Behind a robot's elbow is an opening through which a small motor and its belt drive are fitted. It needs a cover.

With y to the left and z up from the elbow axis, the milled face round the opening runs from y = −22 to 75 and from z = 116 to 264. The opening itself runs from y = −13 to 66 and z = 128 to 254. A 0.5 mm rubber gasket goes between. The motor's tail stops 18 mm inside the face, with its leads looped beside it, and they should not be pinched.

The cover moves with the elbow at up to 223°/s, so weight counts a little. Its outside should have no heads standing proud to catch hoses. Dust must stay out, to IP50, and a fitter removes it for service. We make 300 arms a year.

Heads that don't stand proud settle the thickness. An M4 cap screw needs a 4 mm counterbore, and with 5 mm left under the head the rim is 9 mm thick.

Only the rim needs that. Inside, a pocket 73 x 125 mm is milled 6 mm deep and leaves a 3 mm wall. It saves 73 × 125 × 6 = 55 cm³, about 0.15 kg, and gives the motor's leads more room.

The rim, 12 mm wide at the sides and 10 mm at top and bottom, lies on the gasket. Six screws, three on each side 50 mm apart, press it down. The outline is 97 x 145 mm with 14 mm corners, and a 0.8 mm chamfer runs round the outer edge.

A pocket and counterbores call for milling, from 6061-T6 plate. The cover is then tumbled and painted.

CAD program (CadQuery, mm):

```python
"""Back cover, drawn flat: x and y are the brief's y and z. The outside lies on z = 0, and z points into the elbow."""

import cadquery as cq

CLEARANCE = {4: 4.5}
COUNTERBORE = {4: 8}

ELBOW_Y = (-22, 75)
ELBOW_TOP = 264
BACK_COVER_T = 9
BACK_COVER_FOOT = 118
BACK_COVER_BEVEL = 0.8
BACK_COVER_SPOTS = [(x, y) for x in (ELBOW_Y[0] + 5, ELBOW_Y[1] - 5) for y in (140, 190, 240)]


def oblong(us, vs, r, start, height):
    """A rounded block between those x and y limits, from z = start up."""
    return (
        cq.Workplane("XY", origin=(us[0], vs[0], start))
        .rect(us[1] - us[0], vs[1] - vs[0], centered=False)
        .extrude(height)
        .edges("|Z")
        .fillet(r)
    )


cover = (
    oblong(ELBOW_Y, (BACK_COVER_FOOT, ELBOW_TOP - 1), 14, 0, BACK_COVER_T)
    .faces("<Z")
    .chamfer(BACK_COVER_BEVEL)
)

# Screw holes, counterbored from the outside
cover = (
    cover.copyWorkplane(cq.Workplane("XY"))
    .pushPoints(BACK_COVER_SPOTS)
    .circle(CLEARANCE[4] / 2)
    .cutBlind(BACK_COVER_T + 1)
    .copyWorkplane(cq.Workplane("XY"))
    .pushPoints(BACK_COVER_SPOTS)
    .circle(COUNTERBORE[4] / 2)
    .cutBlind(4)
)

# Recess on the inside
recess = oblong(
    (ELBOW_Y[0] + 12, ELBOW_Y[1] - 12),
    (BACK_COVER_FOOT + 10, ELBOW_TOP - 11),
    8,
    3,
    BACK_COVER_T,
)

result = cover.cut(recess)
```
